Inside the root of a drone's detachable arm, something must hold the electrical plug and keep its wires off the lock pin. Depths are from the sleeve's inner end.

- Sleeve bore: 22 mm, down to 16 mm depth. From there the arm's tube, bonded into the sleeve, carries on with a bore of 22.6 mm.
- Plug: 16 x 8 mm section with two corners cut off, 16 mm long, its front shoulder level with the sleeve's end. It is bonded in, and mating pushes it inward.
- Lock pin: 4 mm, right across the bore at 35 mm depth, parallel to the plug's 8 mm side. It is pulled and pushed home at every assembly.
- An M3 set screw through the sleeve at 8 mm depth, parallel to the pin, reaches to 7.7 mm from the axis. It must fix depth and angle, and free the plug for repair.
- Two 3.2 mm wires and thinner leads run past the pin into the arm.
- 100 a year.

A pin that is pushed in blind could cut a wire, so the holder has to do more than grip the plug. It runs on past the pin and gives it a tunnel of its own. That shape, closed inside a tube, is easy to sinter in PA12 and awkward to machine.

The body is 21.75 mm across, a sliding fit in the sleeve, and 41 mm long, which takes it 6 mm past the pin's centre. The plug's pocket follows its cut corners, with 0.2 mm for glue on each side. A ledge behind it takes the push of mating.

Behind the ledge the bore opens to 19 mm. The tunnel is 7.6 mm outside and 5 mm inside, so the pin never rubs on it. On each side 5.7 mm remain, enough for a 3.2 mm wire.

The set screw enters a blind hole in the solid flank beside the plug. This fixes depth and angle together and leaves 3.5 mm of nylon before the plug.

CAD program (CadQuery, mm):

```python
"""Plug holder. A set screw in the sleeve fixes its depth and angle, and frees it with its plug. It runs on past the lock pin, whose tunnel keeps the wires away."""

import cadquery as cq

WALL = 1.5
SLEEVE_FROM = 120
SLEEVE_BORE = 22
GLUE = 0.4
SLIP = 0.25
PLUG_W = 8
PLUG_H = 16
PLUG_L = 16
PLUG_KEY = 2
SET_SCREW_X, SET_SCREW_R, SET_SCREW_L = 128, 13.7, 6
PIN_X = 155
PIN_D = 4
M3_CLOSE = 3.2

LEAD_IN = 0.5


def keyed(grow):
    """The arm plug's section, with two corners cut off so that it mates one way only."""
    x, y, cut = PLUG_H / 2, PLUG_W / 2, PLUG_KEY + 0.5
    corners = [(-x, -y), (x - cut, -y), (x, cut - y), (x, y - cut), (x - cut, y), (-x, y)]
    return cq.Workplane("XY").polyline(corners).close().offset2D(grow, "intersection")


pin = PIN_X - SLEEVE_FROM
across_pin = cq.Workplane("XZ", origin=(0, 0, pin))
set_screw = (
    cq.Workplane("XZ", origin=(0, SET_SCREW_R - SET_SCREW_L, SET_SCREW_X - SLEEVE_FROM))
    .circle(M3_CLOSE / 2)
    .extrude(-SET_SCREW_L)
)

holder = (
    cq.Workplane("XY")
    .circle((SLEEVE_BORE - SLIP) / 2)
    .extrude(pin + 6)
    .edges("%CIRCLE")
    .chamfer(LEAD_IN)
    .cut(keyed(GLUE / 2).extrude(PLUG_L))
    .cut(cq.Workplane("XY", origin=(0, 0, PLUG_L)).rect(PLUG_H + GLUE, PLUG_W - 1.2).extrude(pin))
    .cut(cq.Workplane("XY", origin=(0, 0, PLUG_L + WALL)).circle(SLEEVE_BORE / 2 - 1.5).extrude(pin))
    .union(across_pin.circle(PIN_D / 2 + 1.8).extrude((SLEEVE_BORE - 2.5) / 2, both=True))
    .cut(across_pin.circle(PIN_D / 2 + 0.5).extrude((SLEEVE_BORE + 2) / 2, both=True))
    .cut(set_screw)
)

result = holder
```
